Design the main body that carries everything in a tracked pool cleaner; 30,000 a year, flooded with chlorinated water. Datum: floor, machine centre; x across, y along, z up, in mm. Places repeat in all quarters unless signed.

- Motor box: screws (135, 16), z 68.
- Each side, wheels out to x 187: pulley y 0, z 148; gear y 0, z 78; guide rollers y 66, z 135.5, 80 N each.
- Roller brackets: y 108, z 39 and 55, face x 158; toe y 88, face x 156.6. Hangers: (12, 110), z 20.
- Brush, 62 across, axis z 30; holders (137, 28), z 34.
- Filters 282 × 50, y 86, z 40; inlets 125 × 21 at (-50, -86), (50, 86).
- Drains, 75 across: (82, -80), (-82, 80).
- Bridge: y 41.5, z 158, face x 157; lifts with 180 N.
- End covers: y 88, z 140 and y 91, z 113, face x 155 to 156.
- Hinges: (19, 134), z 163. Strips: x 0 and 90, y 140, z 103.
- Side panels: screws on the guide rollers' axes, face x 160.
- Foam floats: outside, on pegs 11 across at y 68, z 54.75, which reach out to x 167.5; inside, 250 × 14 × 48.5, y 48.6, from z 23 up.
- Handle buttons' springs: (151.5, 0), z 174; travel 3.

The pump must draw nearly all its water through the filters.

One moulding has to hold all these axes to each other, so I make the tub in ABS, with 3 mm walls. It is 294 × 245 mm and stands from z 20 to z 163.

A channel 76 mm wide crosses the floor for the brush, with the motor box's bosses on its roof. The filters stand on raised ducts on both sides of it. A ledge round the top follows the shell's inside with a 0.3 mm gap, so that little water passes the filters by.

The gear and the guide rollers run on hollow stubs, 26 mm across at the root. A guide roller's 80 N acts about 29 mm out: 80 × 29 / 1,230 mm³ = 1.9 MPa. Stubs and side bosses stand across the mould's opening, so a slide forms each side.

Lifting puts 180 / 4 = 45 N on each bridge screw. The layout repeats when turned end for end, so the same covers, hinges and brackets fit both ends.

The model, in FreeCAD:

```python
"""Chassis."""

import FreeCAD as App
import Part
from FreeCAD import Vector
from math import atan2, copysign, cos, hypot, radians, sin, sqrt, tan

WALL, RIB, DRAFT = 3, 2.4, 0.6
LEDGE_GAP = 0.3                             # between chassis and shell, where water would pass the filters by
PLAY = 0.5                                  # on the diameter of a wet plain bearing
PILOT = {4.2: 3.1, 3.5: 2.6, 2.9: 2.2}      # thread-forming screws: cored hole,
CLEAR = {4.2: 4.6, 3.5: 3.9, 2.9: 3.2}      # clearance hole
BOSS = {4.2: 8.8, 3.5: 7.6, 2.9: 6.4}       # and boss
BODY_ROWS = [(100, 159.5, 171.5, 162), (126, 159, 170.5, 154), (152, 158.5, 169, 144), (178, 157.5, 167, 133),
             (204, 153.5, 164, 118), (230, 142.5, 159, 99), (256, 123, 152, 81), (282, 96, 143, 66)]
SIDE_BOW = 1.5
BODY_CORNER = 18
BRIDGE_HALF, BRIDGE_FOOT = 47, 152
BRIDGE_EDGE = [(BRIDGE_HALF, 300), (BRIDGE_HALF, 240), (54, 230), (62, 200), (76, BRIDGE_FOOT), (83, 140), (83, 60)]      # (y, z)
SMILE = [(66, 139, 110), (160, 199), (175, 199), (175, 60)]                                                            # (x, z)
APRON = 3
COVER_PAD_X, COVER_SCREWS = 159, [(88, 140), (91, 113)]      # (y, z), behind the side panels
CHEEK_X = 160.5
BRIDGE_SCREW = (41.5, 158)
LUG_X = (28.4, 32.8, 40.4)
BLOCK_Y = (-143, -127)
BLOCK_SCREW = (19, -134)
INDEX_X = (147, 156)
BUTTON_TRAVEL = 3
YOKE_FOOT, STEM_D, POST_TOP = 186, 4, 174
AXLE_Y = 170
AXLE_Z = 47
MODULE = 2.5
PULLEY_TEETH = 20
COMPOUND_TEETH = 36
TEETH_X = (161, 184.5)
FINE_X = (148.5, 161.5)
PULLEY_Z = 148
PULLEY_HUB = 16
COMPOUND_Z = PULLEY_Z - MODULE * (PULLEY_TEETH + COMPOUND_TEETH) / 2
GUIDE_Y = 66
GUIDE_Z = 135.5
GUIDE_X = 162.4
STUB_D, STUB_ROOT, STUB_END, STUB_BOSS_X = 26, 145, 187, 160
BRACKET_X = (158, 187, 195)
BRACKET_SCREW = (62, 8)
BRACKET_SOLE, SEAT_TOE = 156.6, (82, 13)
HANGER_SCREW = (12, 110)
SIDE_FLOAT, FLOAT_PEG = ((147.5, 186), (50.5, 85.5), (23.5, 86)), 11
HOLDER_SCREW = (137, 28)
HOLDER_SEAT = 34
STRIP_Z = (100.3, 103)
STRIP_SCREWS = [(x, -140) for x in (-90, 0, 90)]
TUB_HALF, TUB_Z, TUB_CORNER = (147, 122.5), (20, 163), 10
LEDGE_RIBS, GUSSET_Y, SILL_X = (31, 62, 120), 141, 160.5
CHANNEL_HALF, CHANNEL_ROOF, CHANNEL_NOTCH = 38, 63, (17.5, 42.5)
INLET_AT = (-50, -86)
INLET = (125, 21)
DRAIN_AT = (82, -80)
INTERNAL_FLOAT, FLOAT_POSTS = (125, (41.6, 55.6), (23, 71.5)), (35, 118)      # half length, y, z
FILTER_HALF = (141, 25)
FILTER_Z = (40, 196)
BOX_Z = (68, 172)
BOX_EAR = (135, 16)


def point(axis, u, v, w):
    """The point (u, v) of a profile across the axis, at w along it."""
    return {"X": Vector(w, u, v), "Y": Vector(u, w, v), "Z": Vector(u, v, w)}[axis]


def outline(corners, inset=0, axis="Z", level=0):
    """A wire through corners (u, v) or (u, v, radius), moved in by inset."""
    if sum(a[0] * b[1] - b[0] * a[1] for a, b in zip(corners, corners[1:] + corners[:1])) < 0:
        corners = corners[::-1]
    points, arcs = [Vector(c[0], c[1], 0) for c in corners], []
    for k, corner in enumerate(corners):
        before = (points[k] - points[k - 1]).normalize()
        after = (points[(k + 1) % len(points)] - points[k]).normalize()
        turn = atan2(before.cross(after).z, before.dot(after))
        inward = Vector(-before.y - after.y, before.x + after.x, 0).normalize()
        at = points[k] + inward * (inset / cos(turn / 2))
        radius = max(corner[2] - copysign(1, turn) * inset, 0.6) if corner[2:] and corner[2] else 0
        reach, bulge = radius * abs(tan(turn / 2)), copysign(radius / cos(turn / 2) - radius, turn)
        arc = (at - before * reach, at + inward * bulge, at + after * reach)
        arcs.append([point(axis, p.x, p.y, level) for p in arc])
    edges = []
    for arc, following in zip(arcs, arcs[1:] + arcs[:1]):
        if (arc[2] - arc[0]).Length > 1e-6:
            edges.append(Part.Arc(*arc).toShape())
        if (following[0] - arc[2]).Length > 1e-6:
            edges.append(Part.LineSegment(arc[2], following[0]).toShape())
    return Part.Wire(edges)


def rect(u0, u1, v0, v1, radius=0):
    return [(u0, v0, radius), (u1, v0, radius), (u1, v1, radius), (u0, v1, radius)]


def centred(half_u, half_v, radius=0):
    return rect(-half_u, half_u, -half_v, half_v, radius)


def both_sides(half):
    """The corners of a symmetric outline from those of its right half."""
    return half + [(-c[0], *c[1:]) for c in half[::-1] if c[0]]


def pair(u, v):
    return [(u, v), (-u, v)]


def four(u, v):
    return pair(u, v) + pair(u, -v)


def polar(radius, angle):
    return radius * cos(radians(angle)), radius * sin(radians(angle))


def prism(axis, start, end, corners, draft=0):
    base = outline(corners, 0, axis, start)
    if not draft:
        return Part.Face(base).extrude(point(axis, 0, 0, end - start))
    far = outline(corners, abs(end - start) * tan(radians(draft)), axis, end)
    return Part.makeLoft([base, far], True, True)


def pad(axis, start, end, *profiles, draft=DRAFT):
    """Extrudes the profiles."""
    return [prism(axis, start, end, corners, draft) for corners in profiles]


def bosses(axis, start, end, d, places, draft=DRAFT):
    length, along = abs(end - start), point(axis, 0, 0, copysign(1, end - start))
    if not draft:
        return [Part.makeCylinder(d / 2, length, point(axis, u, v, start), along) for u, v in places]
    tip = d / 2 - length * tan(radians(draft))
    return [Part.makeCone(d / 2, tip, length, point(axis, u, v, start), along) for u, v in places]


def holes(axis, start, end, d, places, draft=0):
    return bosses(axis, start, end, d, places, draft)


def pilots(axis, start, end, screw, places):
    """Cored holes for thread-forming screws, with their lead-in."""
    r, depth, sign = PILOT[screw] / 2, abs(end - start), copysign(1, end - start)
    along, cores = point(axis, 0, 0, sign), []
    for u, v in places:
        lead_in = Part.makeCone(r + 0.5, r + 0.05, 0.6, point(axis, u, v, start), along)
        core = Part.makeCone(r + 0.05, r + 0.05 - depth * tan(radians(DRAFT)), depth - 0.6,
                             point(axis, u, v, start + sign * 0.6), along)
        cores.append(lead_in.fuse(core))
    return cores


def body_plan(z, half_width, nose, corner):
    """Four shallow arcs with rounded corners between them."""
    side, rise = half_width - SIDE_BOW, nose - corner
    nose_r = (side ** 2 + rise ** 2) / (2 * rise)
    side_r = (corner ** 2 + SIDE_BOW ** 2) / (2 * SIDE_BOW)
    nose_centre, side_centre = Vector(0, nose - nose_r, 0), Vector(half_width - side_r, 0, 0)
    # centre of the corner's arc, which touches both others from inside
    a, b = nose_r - BODY_CORNER, side_r - BODY_CORNER
    across = side_centre - nose_centre
    gap = across.Length
    across.normalize()
    along = (a * a - b * b + gap * gap) / (2 * gap)
    centre = nose_centre + across * along + Vector(across.y, -across.x, 0) * sqrt(a * a - along * along)
    to_nose, to_side = (centre - nose_centre).normalize(), (centre - side_centre).normalize()
    rounded = [centre + to_side * BODY_CORNER,
               centre + (to_side + to_nose).normalize() * BODY_CORNER,
               centre + to_nose * BODY_CORNER]
    half = [(half_width, 0)] + [(p.x, p.y) for p in rounded] + [(0, nose)] + [(-p.x, p.y) for p in rounded[::-1]]
    ring = [Vector(x, y, z) for x, y in half + [(-x, -y) for x, y in half]]
    return Part.Wire([Part.Arc(ring[k - 1], ring[k], ring[k + 1]).toShape() for k in range(0, len(ring), 2)])


def body_walls(inset=0, proud=0):
    """proud: the apron, which stands before the nose and dies away in the corners."""
    plans = []
    for k, row in enumerate(BODY_ROWS):
        below, above = BODY_ROWS[max(k - 1, 0)], BODY_ROWS[min(k + 1, len(BODY_ROWS) - 1)]
        width, nose, corner = (row[i] - inset * hypot(1, (above[i] - below[i]) / (above[0] - below[0])) for i in (1, 2, 3))
        plans.append(body_plan(row[0], width - 2 * proud, nose + proud, corner + 2 * proud))
    return Part.makeLoft(plans, True, False, False, 8)


def button_peg():
    """Length of the two pegs in the button's spring, which meet at the end of its travel."""
    return (YOKE_FOOT - POST_TOP - BUTTON_TRAVEL) / 2


def stub_d(x):
    return STUB_D - 2 * (x - STUB_ROOT) * tan(radians(DRAFT))


def stubs():
    return pair(GUIDE_Y, GUIDE_Z) + [(0, COMPOUND_Z)]


def tub_outline(inset=0):
    return centred(TUB_HALF[0] - inset, TUB_HALF[1] - inset, TUB_CORNER - inset)


def both_ends(at):
    return [at, (-at[0], -at[1])]


def around(at, half_x, half_y, radius=0):
    return rect(at[0] - half_x, at[0] + half_x, at[1] - half_y, at[1] + half_y, radius)


def slanting(at, half_x, half_y, angle):
    c, s = polar(1, angle)
    return [(at[0] + u * c - v * s, at[1] + u * s + v * c) for u, v, _ in centred(half_x, half_y)]


def drain_holes():
    return [(x + dx, y + dy) for x, y in both_ends(DRAIN_AT) for dx, dy in (polar(21, 60 * k) for k in range(6))]


def bracket_seat(s):
    """The bar under a roller bracket's toe, and the ribs that tie it to the screws' bosses."""
    toe, heel = s * (AXLE_Y - SEAT_TOE[0]), s * (AXLE_Y - BRACKET_SCREW[0] + 7)
    ribs = [rect(toe, heel, z - RIB / 2, z + RIB / 2) for z in (AXLE_Z - BRACKET_SCREW[1], AXLE_Z + BRACKET_SCREW[1])]
    return around((toe, AXLE_Z), RIB / 2 + 0.2, SEAT_TOE[1]), ribs


def bracket_screws():
    return [(y, AXLE_Z + dz) for y, dz in four(AXLE_Y - BRACKET_SCREW[0], BRACKET_SCREW[1])]


def float_pegs():
    return pair(sum(SIDE_FLOAT[1]) / 2, sum(SIDE_FLOAT[2]) / 2)


def ledge():
    """It follows the shell's inside, so that the pump draws through the filters."""
    inset = WALL + LEDGE_GAP
    level = Part.makePlane(500, 500, Vector(-250, -250, TUB_Z[1]))
    # the lower walls with the apron, whose upper edge is the smile
    smile = Part.Face(outline(both_sides(SMILE), inset, "Y", -200)).extrude(Vector(0, 90, 36))
    smile = smile.translated(Vector(0, 0, -12))
    walls = level.common(body_walls(inset))
    apron = level.common(body_walls(inset, APRON)).common(smile)
    return [face.extrude(Vector(0, 0, -WALL)) for face in walls.Faces + apron.Faces]


def cross(half, thick):
    return centred(half, thick / 2), centred(thick / 2, half)


def at_both_ends(solids):
    return solids + [solid.rotated(Vector(0, 0, 0), Vector(0, 0, 1), 180) for solid in solids]


(foot, top), wall_x = TUB_Z, STUB_ROOT
floor, roof, inner_x = foot + WALL, CHANNEL_ROOF + WALL, TUB_HALF[0] - 4.5
filter_y, cover_places = -INLET_AT[1], [(s * y, z) for y, z in COVER_SCREWS for s in (1, -1)]

walls = body_walls(WALL)
cover_bosses = []
for s in (1, -1):
    cover_bosses += [boss.common(walls) for boss in bosses("X", s * wall_x, s * COVER_PAD_X, BOSS[3.5], cover_places)]

gusset_form = prism("X", -150, 150, [(2 - TUB_HALF[1], top), (-GUSSET_Y, top), (2 - TUB_HALF[1], top - 34)])
gussets = [rib.common(gusset_form) for rib in pad(
    "Z", top - 1, top - 35, *(rect(s * x - 1.3, s * x + 1.3, -170, 1.5 - TUB_HALF[1]) for x in LEDGE_RIBS for s in (1, -1)))]

tub = prism("Z", top, foot, tub_outline(), DRAFT)
solids = ledge()
solids += pad("Z", top - WALL, top, centred(CHEEK_X - WALL - 0.2 - LEDGE_GAP, BRIDGE_EDGE[3][0] + 9), draft=0)
solids += pad("Z", foot, floor, centred(SILL_X, TUB_HALF[1] - 14), draft=0)
tub = tub.fuse(solids).removeSplitter()

# outside: stubs, bearing and screw bosses on both sides
solids, cores = cover_bosses, []
for s in (1, -1):
    root = s * wall_x
    solids += bosses("X", root, s * STUB_END, STUB_D, stubs())
    for at in pair(GUIDE_Y, GUIDE_Z):
        solids += pad("X", root, s * (GUIDE_X - 0.4), *(slanting(at, STUB_D / 2 + 3, 1.2, a) for a in (45, -45)))
    solids += bosses("X", root, s * (FINE_X[0] - 0.9), STUB_D + 6, [(0, COMPOUND_Z)])
    cores += holes("X", s * STUB_END, s * TUB_HALF[0], stub_d(STUB_ROOT) - 2 * WALL + 2 * (STUB_END - STUB_ROOT) * tan(radians(DRAFT)) - 1, stubs(), draft=DRAFT)
tub = tub.fuse(solids).removeSplitter().cut(cores)

solids = []
for s in (1, -1):
    root = s * wall_x
    solids += bosses("X", root, s * (TEETH_X[0] - 0.5), PULLEY_HUB + 7.5, [(0, PULLEY_Z)])
    solids += pad("X", root, s * (CHEEK_X - WALL - 0.2 - LEDGE_GAP), rect(-5.5, 5.5, top - WALL - 2.5, top - 1), draft=0)
    solids += bosses("X", root, s * STUB_BOSS_X, BOSS[4.2], pair(GUIDE_Y, GUIDE_Z))
    solids += bosses("X", root, s * BRACKET_X[0], BOSS[4.2], bracket_screws())
    for bar, ribs in (bracket_seat(1), bracket_seat(-1)):
        solids += pad("X", root, s * BRACKET_SOLE, bar)
        solids += pad("X", root, s * (BRACKET_SOLE - 0.5), *ribs)
    solids += bosses("X", root, s * (CHEEK_X - WALL - 0.25), BOSS[4.2], pair(*BRIDGE_SCREW))
    solids += bosses("X", root, s * (SIDE_FLOAT[0][0] + 20), FLOAT_PEG, float_pegs())
tub = tub.fuse(solids).removeSplitter()

# at both ends: gussets under the ledge, ribbed posts for the strip, and the hinge block's fence
solids = gussets
solids += pad("Z", top - 1, STRIP_Z[1], *(rect(x - 1.5, x + 1.5, y, 2 - TUB_HALF[1]) for x, y in STRIP_SCREWS))
solids += bosses("Z", top - 1, STRIP_Z[1], BOSS[3.5] + 1.6, STRIP_SCREWS)
cores = holes("Z", top, STRIP_Z[1] + 13.5, 5.2, STRIP_SCREWS, draft=DRAFT)
cores += holes("Z", top - WALL, top, CLEAR[3.5], pair(*BLOCK_SCREW))
x, y = LUG_X[1] + 0.1, BLOCK_Y[1] + 0.1
solids += pad("Z", top, top + 2, both_sides([(x, y), (x, y - 10), (x + RIB, y - 12), (x + RIB, y + RIB)]), draft=0)
cores += pilots("Z", STRIP_Z[1], STRIP_Z[1] + 11.5, 3.5, STRIP_SCREWS)
tub = tub.fuse(at_both_ends(solids)).removeSplitter()
tub = tub.cut(at_both_ends(cores) + pad("Z", top, floor, tub_outline(WALL))).removeSplitter()

# inside: brush channel, inlet ducts, seats and guides
solids = pad("Z", floor - 1, roof, centred(wall_x, CHANNEL_HALF + WALL))
solids += pad("Z", floor - 1, FILTER_Z[0], *(around(at, INLET[0] / 2 + 4, INLET[1] / 2 + 4, 4) for at in both_ends(INLET_AT)), draft=3)
solids += pad("Z", floor - 1, FILTER_Z[0], *(around(at, RIB / 2 + 0.2, 18) for at in four(130, filter_y)))
solids += pad("Z", floor - 1, 110, *(around(at, 4.5, 1.7) for at in four(140, filter_y - FILTER_HALF[1] - 2.1)))
solids += pad("Z", floor - 1, 110, *(around(at, 1.7, 4.6) for at in four(124, filter_y + FILTER_HALF[1] + 5)))
half, (near, far), (_, high) = INTERNAL_FLOAT
solids += pad("Z", floor - 1, high - 20, *(around(at, RIB / 2, 2.5) for x in FLOAT_POSTS for at in four(x, far + 1.9)))
solids += pad("Z", floor - 1, high - 20, *(rect(x - RIB / 2, x + RIB / 2, y, copysign(near + 8, y)) for x, y in four(half + RIB / 2 - 0.3, CHANNEL_HALF + 1)))
solids += bosses("Z", floor - 1, foot + 13, BOSS[3.5], four(*HANGER_SCREW))
solids += bosses("Z", roof - 1, BOX_Z[0], BOSS[4.2], four(*BOX_EAR))
for at in pair(sum(INDEX_X) / 2, 0):
    ribs = [[(u + at[0], v + at[1]) for u, v, _ in rib] for rib in cross(4, RIB + 0.4)]
    solids += pad("Z", top - 1, POST_TOP, *ribs)
    solids += bosses("Z", top - 1, POST_TOP + button_peg(), STEM_D + 0.3, [at])
tub = tub.fuse(solids).removeSplitter()

# from below
cores = pad("Z", foot, CHANNEL_ROOF, centred(inner_x, CHANNEL_HALF, 3))
cores += pad("X", -SILL_X, SILL_X, both_sides([(CHANNEL_NOTCH[0] + 0.5, foot - 1), (CHANNEL_NOTCH[0], CHANNEL_NOTCH[1], 8)]), draft=0)
cores += pad("Z", foot, FILTER_Z[0], *(around(at, INLET[0] / 2 + 1, INLET[1] / 2 + 1, 2.5) for at in both_ends(INLET_AT)), draft=3)
tub = tub.cut(cores).removeSplitter()
solids = bosses("Z", CHANNEL_ROOF + 1, BOX_Z[0] - 13, BOSS[4.2], four(*BOX_EAR))
solids += bosses("Z", CHANNEL_ROOF + 1, HOLDER_SEAT, BOSS[3.5] + 1, four(*HOLDER_SCREW))
solids += pad("Z", CHANNEL_ROOF + 1, HOLDER_SEAT + 1, *(rect(x, copysign(inner_x + 1, x), y - 3, y + 3) for x, y in four(*HOLDER_SCREW)))
tub = tub.fuse(solids).removeSplitter()
cores = holes("Z", roof, HOLDER_SEAT + 13, 4.4, four(*HOLDER_SCREW), draft=DRAFT)
cores += holes("Z", foot, floor, 15, drain_holes())
cores += holes("Z", foot, floor, 5, both_ends(DRAIN_AT))

# cored holes
cores += pilots("Z", BOX_Z[0], BOX_Z[0] - 11.5, 4.2, four(*BOX_EAR))
cores += pilots("Z", HOLDER_SEAT, HOLDER_SEAT + 11, 3.5, four(*HOLDER_SCREW))
cores += pilots("Z", foot, foot + 11, 3.5, four(*HANGER_SCREW))
for s in (1, -1):
    cores += holes("X", s * TEETH_X[0], s * (inner_x - 2), PULLEY_HUB + 0.35 + PLAY, [(0, PULLEY_Z)], draft=DRAFT)
    cores += pilots("X", s * STUB_BOSS_X, s * (STUB_BOSS_X - 13), 4.2, pair(GUIDE_Y, GUIDE_Z))
    cores += pilots("X", s * BRACKET_X[0], s * (BRACKET_X[0] - 12), 4.2, bracket_screws())
    cores += pilots("X", s * (CHEEK_X - WALL - 0.25), s * (CHEEK_X - 14.5), 4.2, pair(*BRIDGE_SCREW))
    cores += pilots("X", s * (COVER_PAD_X - WALL), s * (COVER_PAD_X - 13.7), 3.5, cover_places)
    cores += holes("X", s * (SIDE_FLOAT[0][0] + 20), s * TUB_HALF[0], FLOAT_PEG - 5, float_pegs(), draft=DRAFT)
tub = tub.cut(cores).removeSplitter()

result = tub
Part.show(result)
```
